A drone's camera cradle hangs on hollow rubber balls. If they tear or pull out, this part must keep the cradle on the aircraft. Datum: top of the upper plate, on a ball's axis.
- Upper plate: 2.8 mm thick, with a 9 mm eye.
- Lower plate: top at -15, 2.8 mm thick, with a 9 mm eye; it carries the cradle.
- Ball: 6.4 mm bore through both necks; its flange on the upper plate ends at 5.5.
- Belly of the aircraft: at least 9.4 mm above the datum.
- Washer: 3.7 mm bore, 11 mm across, 0.8 mm thick, pushed on from below by hand at the end.
- In steady flight the lower plate sinks about 1.6 mm and must hang free.
- Load: the whole loaded cradle, 0.48 kg, on one pin.
- 40,000 a year.

The pin goes in from above and the washer on from below, so a head and a snap tip do the work without a screw. Tough nylon, PA6, suits the snap and the jerk when it catches.

- The head is 12 mm across and can't pass the 9 mm eye, even with the rubber gone. It ends at least 2.5 mm under the belly.
- A 6.6 mm collar grips the ball's bore, so the pin stays in place until the washer is on.
- The 3.5 mm stem hangs clear inside the ball. The barb holds the washer 2 mm below the lower plate, just beyond its sag.
- A slit 1.4 mm wide and 9 mm deep lets the 4.5 mm barb close. The ends of the tip meet first, with the barb still about 3.6 mm across. With flats on the other two sides, its corners then span about 3.85 mm, so each half must bow some 0.1 mm more to pass the 3.7 mm washer. That takes a firm push, with the head held down, since the collar's grip is light.
- Beside the slit about 4.9 mm² remain: 4.7 N gives 1 MPa. The jerk has to be tested, since the barb overlaps the washer by only 0.4 mm a side.

CAD program (CadQuery, mm):

```python
"""Safety pin. Built on the top face of the upper plate, about the axis of the rubber ball, whose bore grips its collar. Its slit tip snaps through a washer that hangs clear under the lower plate."""

import cadquery as cq

PLATE_THICK = 2.8
UPPER_PLATE = -39.4
LOWER_EARS = -54.4
FLANGE_TOP = 5.5
DAMPER_BORE = 6.4
SAFETY_HEAD, SAFETY_STEM, SAFETY_BARB, SAFETY_SLIT, SAFETY_PLAY = (12, 1.2), 3.5, 4.5, (1.4, 9), 2  # pins that catch the cradle if the dampers pull out
SAFETY_WASHER = (3.7, 11, 0.8)  # ISO 7093 M3.5
SAFETY_CATCH = LOWER_EARS - UPPER_PLATE - PLATE_THICK - SAFETY_PLAY - SAFETY_WASHER[2]

(head, thick), stem, barb, collar, tip = SAFETY_HEAD, SAFETY_STEM / 2, SAFETY_BARB / 2, DAMPER_BORE / 2 + 0.1, SAFETY_CATCH - 2.5

pin = (
    cq.Workplane("XZ")
    .polyline([
        (0, tip), (stem - 0.4, tip), (barb, SAFETY_CATCH - 0.5), (barb, SAFETY_CATCH), (stem, SAFETY_CATCH),
        (stem, FLANGE_TOP - 3), (collar, FLANGE_TOP - 1.5), (collar, FLANGE_TOP),
        (head / 2, FLANGE_TOP + 0.05), (head / 2, FLANGE_TOP + thick), (0, FLANGE_TOP + thick + 0.2),
    ])
    .close()
    .revolve(360, (0, 0), (0, 1))
)

slit = (
    cq.Workplane("YZ", origin=(0, 0, tip))
    .slot2D(2 * SAFETY_SLIT[1], SAFETY_SLIT[0], 90)
    .extrude(SAFETY_BARB, both=True)
)

# flats, so that the closed tip passes
flats = (
    cq.Workplane("XY", origin=(0, 0, tip))
    .rarray(SAFETY_BARB + 1.5, 1, 2, 1)
    .rect(SAFETY_BARB - 1.5, 2 * SAFETY_BARB)
    .extrude(SAFETY_CATCH - tip)
)

result = pin.cut(slit).cut(flats)
```
